- The first long link of a robot arm: it turns on the shoulder and holds the next joint's motor, 536 mm away. Datum: the face toward the neighbouring links, and the shoulder's axis.
- Shoulder: its fixed case, 110 mm across, reaches 50 mm into the link. A 110 x 118 x 4 lip seal sits 22 to 26 mm deep. The output ring's face is 51 mm deep, with a 29.96 mm spigot and eight M6 threads on a 62 mm circle.
- Next joint: clamps a wall 4 mm thick from both sides, on a 68 mm spigot, with eight M4 screws on a 75 mm circle and a 3 mm dowel on the shoulder's side. Its motor, brake and circuit board stand 69 mm deep, 84 mm across, and the board reaches 50 mm toward the shoulder.
- Leads run inside, and must be reachable.
- Bending: 235 N m at the shoulder. Rain-tight.
- 100 a year.

I make the link a shell, open on the side away from the neighbours, so both joints and their leads can be reached. The next joint's 69 mm sets the depth, 72.5 mm.

The shoulder end is eight-sided, 124 mm across flats, which leaves 3 mm round the seal's 118 mm bore. The far end needs only 98 mm. The beam between them is 72 mm wide.

It is milled from 6061 plate in two set-ups, and the seats are bored. The walls are 2 to 2.6 mm. Bending puts 235 N m / 70 mm = 3.4 kN into a wall of about 145 mm², or 23 MPa, so what counts is stiffness.

A 5 mm web takes the shoulder's output screws, and the far joint clamps a 4 mm floor. Twelve M3 bosses along the wall hold a lid.

The part in FreeCAD (millimetres):

```python
"""Lower link."""

import math
import FreeCAD as App
import Part
from FreeCAD import Vector

EDGE = 0.5  # lead-in chamfer
PIN_FREE = 0.1
CLEAR = {2.5: 2.9, 3: 3.4, 4: 4.5, 5: 5.5, 6: 6.6, 8: 9}  # clearance holes
LOWER_L = 536
LINK_GAP = 1
LINK_W = 72.5
LINK_HALF = 36
LINK_WALL = 2
HEAD_FLAT = {25: 49, 32: 62}  # half the width across a link's eight-sided head
POCKET_R = 8.2
SET_D = {25: 85, 32: 110}
SET_SCREW_R = {25: 37.5, 32: 50}
SET_SCREW = {25: 4, 32: 5}
MOTOR_D = {25: 68, 32: 76}
OUTPUT_SCREW_R = {25: 23, 32: 31}
OUTPUT_SCREW = {25: 5, 32: 6}
MOUNT_T = 4
OUTPUT_Z = 52
OUTPUT_PILOT = 30
WEB_T = 5
JOINT_SEAL_Z = 23
JOINT_SEAL_T = 4


def polar(radius, degrees, centre=(0, 0)):
    return centre[0] + radius * math.cos(math.radians(degrees)), centre[1] + radius * math.sin(math.radians(degrees))


def ring(radius, count, start=0):
    """Places on a pitch circle."""
    return [polar(radius, start + 360 * k / count) for k in range(count)]


def outline(*corners):
    """A flat face from its corners (x, y, radius)."""
    runs = []
    for k, (x, y, radius) in enumerate(corners):
        here = Vector(x, y, 0)
        a, b = [(Vector(c[0], c[1], 0) - here).normalize() for c in (corners[k - 1], corners[(k + 1) % len(corners)])]
        half = a.getAngle(b) / 2
        back = radius / math.tan(half)
        runs.append([here + a * back, here + (a + b).normalize() * (radius / math.sin(half) - radius), here + b * back])
    edges = []
    for run, following in zip(runs, runs[1:] + runs[:1]):
        edges.append(Part.Arc(*run).toShape())
        edges.append(Part.LineSegment(run[-1], following[0]).toShape())
    return Part.Face(Part.Wire(edges))


def disc(diameter, at=(0, 0)):
    return Part.Face(Part.Wire(Part.makeCircle(diameter / 2, Vector(*at, 0))))


def holes(part, places, diameter, z0, z1):
    """Round holes at (x, y), from z0 up to z1."""
    return part.cut([Part.makeCylinder(diameter / 2, z1 - z0, Vector(x, y, z0)) for x, y in places])


def lead_in(part, at, diameter, z):
    """A chamfer at the mouth of a bore that runs up from z."""
    return part.cut(Part.makeCone(diameter / 2 + EDGE, diameter / 2, EDGE, Vector(*at, z)))


def seat_bore(part, at, diameter, mouth, floor):
    """A seat or pilot bore, with its lead-in."""
    part = holes(part, [at], diameter, mouth, floor)
    return lead_in(part, at, diameter, mouth)


WEB_Z = OUTPUT_Z - LINK_GAP


def motor_seat(part, size, at, clock, z0=0, z1=MOUNT_T):
    """clock: the angle of the cartridge's dowel, and of its board's tab."""
    part = seat_bore(part, at, MOTOR_D[size], z0, z1)
    part = holes(part, [(at[0] + x, at[1] + y) for x, y in ring(SET_SCREW_R[size], 8, 22.5)], CLEAR[SET_SCREW[size]], z0, z1)
    return holes(part, [polar(SET_SCREW_R[size], clock, at)], 3 + PIN_FREE, z0, z1)


def output_seat(part, size):
    part = seat_bore(part, (0, 0), SET_D[size] + 8, 0, JOINT_SEAL_Z + JOINT_SEAL_T - LINK_GAP)
    part = holes(part, [(0, 0)], SET_D[size] + 6, 0, WEB_Z)
    part = holes(part, [(0, 0)], OUTPUT_PILOT, WEB_Z, WEB_Z + WEB_T)
    return holes(part, ring(OUTPUT_SCREW_R[size], 8, 22.5), CLEAR[OUTPUT_SCREW[size]], WEB_Z, WEB_Z + WEB_T)


def pocket(shape, wall, pillars, z):
    """The room inside a shell, from z up: its outline less the wall and the pillars (x, y, r), with a cutter's corners."""
    middle = shape.makeOffset2D(-wall - POCKET_R).cut([disc(2 * (r + wall + POCKET_R), (x, y)) for x, y, r in pillars])
    room = Part.Face(max(middle.Faces, key=lambda face: face.Area).OuterWire).makeOffset2D(POCKET_R)
    return room.translated(Vector(0, 0, z)).extrude(Vector(0, 0, LINK_W))


def head_corners(size, x, way):
    """One end of a link: five corners of an octagon, and the necks to the beam. way: 1 at the far end."""
    r = HEAD_FLAT[size] / math.cos(math.pi / 8)
    corners = [(-r - 6, -LINK_HALF, 30), *[(*polar(r, at), 22) for at in range(-90, 91, 45)], (-r - 6, LINK_HALF, 30)]
    return [(x + way * a, way * b, radius) for a, b, radius in corners]


def link_outline(size, length):
    return outline(*head_corners(size, 0, -1), *head_corners(25, length, 1))


def link_pillars(size, length):
    ends = [polar(HEAD_FLAT[size] - 2.5, at) for at in (90, 180, 270)] + [polar(HEAD_FLAT[25] - 2.5, at, (length, 0)) for at in (-90, 0, 90)]
    return ends + [(length * k / 4, way * (LINK_HALF - 5)) for k in (1, 2, 3) for way in (1, -1)]


size = 32
length = LOWER_L

shape, screws = link_outline(size, length), link_pillars(size, length)
pillars, barrel = [(*at, 1.5) for at in screws], (0, 0, SET_D[size] / 2 + 4)

part = shape.extrude(Vector(0, 0, LINK_W))
part = part.cut(pocket(shape, LINK_WALL, pillars, WEB_Z + WEB_T))
part = part.cut(pocket(shape, LINK_WALL + 0.2, pillars[3:] + [barrel], MOUNT_T))
part = part.cut(pocket(shape, LINK_WALL + 0.6, pillars[6:] + [barrel, (length, 0, SET_D[25] / 2 - 1)], LINK_WALL))
part = output_seat(part, size)
part = motor_seat(part, 25, (length, 0), 180)
part = holes(part, screws, 3, LINK_W - 9, LINK_W)

result = part.removeSplitter()
Part.show(result)
```
